The upper head of a turning connector leads a cable's wires round a right angle. Heights are from the ring on which it turns.

- Below: a ring 36.4 mm outside, with a 33 mm seat 6 mm deep. Its O-ring lies 0.8 to 2.3 mm below the face. A 3 mm pin at 14.8 mm radius rises to 3.25 mm below the face; the head must turn 150° each way from it.
- Above, at 25 mm: a clamp washer, 29.6 mm across with a 13.94 mm shank, presses down with 1.7 kN. The shank reaches 9 mm down, the lower 4.5 mm of it only 11 mm thick, and its O-ring lies 1 to 2.5 mm below the washer's seat. The clamp's 6 mm spindle, in a 7 mm sleeve, stands on the turning axis.
- Side: a connector barrel with a 28 mm bore, 9.5 mm deep. Its axis is 16.4 mm high and its face 20 mm from the turning axis. Two M4 set screws hold it at mid-depth, one from below and one from the side. A sealant that stays soft closes the joint.
- Four 1.6 mm leads and a 2 mm loom pass from barrel to ring.
- Oil mist; earth path; 400 yearly.

Two hollow barrels that run into each other at a right angle suit a casting, so I choose investment-cast A356 and mill the fits, the stop and the screw pockets. One hollow, 27 mm wide, draws out downward; the other, 19 mm, draws out toward the connector. They meet inside and give the leads an open corner, with 10 mm on each side of the spindle's sleeve.

Above the hollow stays a roof 3.5 mm thick with a 14 mm hole for the washer's shank. The washer is as wide as the barrel's top, so much of the clamp force goes down through the walls.

The lower spigot is 32.94 mm for 3 mm, where the O-ring seals, then 31.5 mm. The stop is cut into that thinner end, so its edges never scrape the O-ring. The cut is 2.5 mm deep and leaves a lug of about 48°, which gives the 150° each way.

On the side spigot two pockets, 1.5 mm deep, take the set screws' tips, so the connector can neither turn nor pull off.

CAD program (CadQuery, mm):

```python
"""Second head."""

from math import asin, cos, degrees, radians, sin
import cadquery as cq

FIT = 0.04  # clearance of a spigot, off the shaft
RUN = 0.06  # clearance of a running fit, off the shaft
EDGE = 0.3  # chamfer on turned edges
LEAD = 0.5  # lead-in of seats and spigots
SWIVEL_D = 36.4
SECOND_HEAD_L = 25
SECOND_HEAD_TOP_D = 29.6
SECOND_HEAD_STRAIGHT = 7.5
BAND_SEAT_D = 33
BAND_SEAT_L = 5.5
BAND_BORE = 27
DOUBLE_PIN_D = 3
STOP_R = 14.8
STOP_DEPTH = 2.5
BAND_STOP_D = 31.5  # the end of the lower spigot, in which the stop is cut, passes the O-ring without touching
SWIVEL_B = 150
JACK_AT = 16.4
JACK_TUBE_D = 32.4
JACK_FROM = 20
JACK_SEAT_D = 28
JACK_SEAT_L = 9
JACK_SCREW_ANGLES, JACK_POCKET_D, JACK_POCKET_R = (0, 270), 4.1, 12.5  # two M4 set screws stand 1.5 deep in pockets of the spigot
CAST_STOCK = 1
TUBE_BLEND = 3


def ring(*points):
    """A solid turned about z from points (r, z)."""
    return cq.Workplane("XZ").polyline(points).close().revolve(360, (0, 0), (0, 1))


def spigot_waste(d, face, end, reach):
    """What is cut from a casting, out to reach, to leave a spigot toward the connector that stands on face and stops at end."""
    points = [(0, end), (d / 2 - LEAD, end), (d / 2, end - LEAD), (d / 2, face), (reach, face), (reach, end + 2), (0, end + 2)]
    return cq.Workplane("XY", origin=(0, 0, JACK_AT)).polyline(points).close().revolve(360, (0, 0), (0, 1))


PIN_ANGLE = degrees(asin(DOUBLE_PIN_D / 2 / STOP_R))


def stop_waste(half):
    """A piece of a disc, so many degrees to each side of +y, cut from the end of the lower spigot to leave the stop."""
    r = SWIVEL_D / 2
    x, y = r * sin(radians(half)), r * cos(radians(half))
    return (
        cq.Workplane("XY", origin=(0, 0, -BAND_SEAT_L))
        .lineTo(x, y)
        .threePointArc((0, r), (-x, y))
        .close()
        .extrude(STOP_DEPTH)
    )


def band_waste():
    """What is cut from the head to leave its spigot for the ring on which it turns: the O-ring's land with a lead-in all round, and a thinner end for the stop."""
    r, land = (BAND_SEAT_D - RUN) / 2, BAND_SEAT_L - STOP_DEPTH
    return ring(
        (0, -BAND_SEAT_L),
        (BAND_STOP_D / 2 - EDGE, -BAND_SEAT_L),
        (BAND_STOP_D / 2, EDGE - BAND_SEAT_L),
        (BAND_STOP_D / 2, -land),
        (r - LEAD, -land),
        (r, LEAD - land),
        (r, 0),
        (SWIVEL_D, 0),
        (SWIVEL_D, -BAND_SEAT_L - 2),
        (0, -BAND_SEAT_L - 2),
    )


JACK_PLANE = cq.Plane(origin=(0, 0, JACK_AT), xDir=(-1, 0, 0), normal=(0, 1, 0))
WASHER_BOSS_D, WASHER_SEAT_D, ROOF_T, JACK_PASSAGE_D = 14, SECOND_HEAD_TOP_D + 0.8, 3.5, 19


def second_head_skin():
    """The second head as cast: a bulging barrel along the turning axis, blended into a tube toward the connector. The barrel runs on upward as the feeder."""
    foot, lean = -BAND_SEAT_L - CAST_STOCK, (SWIVEL_D - SECOND_HEAD_TOP_D) / 2
    top = JACK_AT + JACK_TUBE_D / 2 + CAST_STOCK + TUBE_BLEND
    bulge = ((SECOND_HEAD_L - SECOND_HEAD_STRAIGHT) ** 2 + lean**2) / (2 * lean)
    sweep = asin((top - SECOND_HEAD_STRAIGHT) / bulge)

    def wall(angle):
        return SWIVEL_D / 2 - bulge + bulge * cos(angle), SECOND_HEAD_STRAIGHT + bulge * sin(angle)

    barrel = (
        cq.Workplane("XZ")
        .moveTo(0, foot)
        .lineTo(SWIVEL_D / 2, foot)
        .lineTo(SWIVEL_D / 2, SECOND_HEAD_STRAIGHT)
        .threePointArc(wall(sweep / 2), wall(sweep))
        .lineTo(0, top)
        .close()
        .revolve(360, (0, 0), (0, 1))
    )
    tube = cq.Workplane(JACK_PLANE).circle(JACK_TUBE_D / 2).extrude(JACK_FROM + JACK_SEAT_L + CAST_STOCK)
    return barrel.union(tube).edges("%BSPLINE").fillet(TUBE_BLEND)


def second_head_cores():
    """Its two hollows: one draws out downward, the other toward the connector and stays under the washer's seat."""
    foot, ceiling, end = -BAND_SEAT_L - CAST_STOCK, SECOND_HEAD_L - ROOF_T, JACK_FROM + JACK_SEAT_L + CAST_STOCK
    barrel = ring((0, foot), (BAND_BORE / 2, foot), (BAND_BORE / 2, 14), ((BAND_BORE - 3) / 2, ceiling), (0, ceiling))
    roof = cq.Workplane("XY", origin=(0, -1, ceiling - 0.5)).box(SWIVEL_D, JACK_FROM - 1, SWIVEL_D, centered=(True, False, False))
    passage = cq.Workplane(JACK_PLANE).circle(JACK_PASSAGE_D / 2).extrude(end).cut(roof)
    return barrel, passage


barrel_core, passage_core = second_head_cores()
head = (
    second_head_skin()
    .cut(barrel_core)
    .cut(passage_core)
    .cut(band_waste())
    .cut(stop_waste(SWIVEL_B + PIN_ANGLE))
    .cut(cq.Workplane("XY", origin=(0, 0, SECOND_HEAD_L)).circle(WASHER_SEAT_D / 2).extrude(SECOND_HEAD_L))
    .cut(cq.Workplane("XY").circle(WASHER_BOSS_D / 2).extrude(SECOND_HEAD_L))
)

# the rim of the bore in the washer's seat
rim = WASHER_BOSS_D / 2 + 0.1
head = head.edges(
    cq.selectors.BoxSelector((-rim, -rim, SECOND_HEAD_L - 0.1), (rim, rim, SECOND_HEAD_L + 0.1), boundingbox=True)
).chamfer(EDGE)

head = head.cut(spigot_waste(JACK_SEAT_D - FIT, JACK_FROM, JACK_FROM + JACK_SEAT_L, SWIVEL_D / 2))
for angle in JACK_SCREW_ANGLES:
    out = cq.Vector(-cos(radians(angle)), 0, sin(radians(angle)))
    seat = out * JACK_POCKET_R + cq.Vector(0, JACK_FROM + JACK_SEAT_L / 2, JACK_AT)
    pocket = cq.Workplane(cq.Plane(origin=seat, xDir=(0, 1, 0), normal=out)).circle(JACK_POCKET_D / 2).extrude(3)
    head = head.cut(pocket)

result = head
```
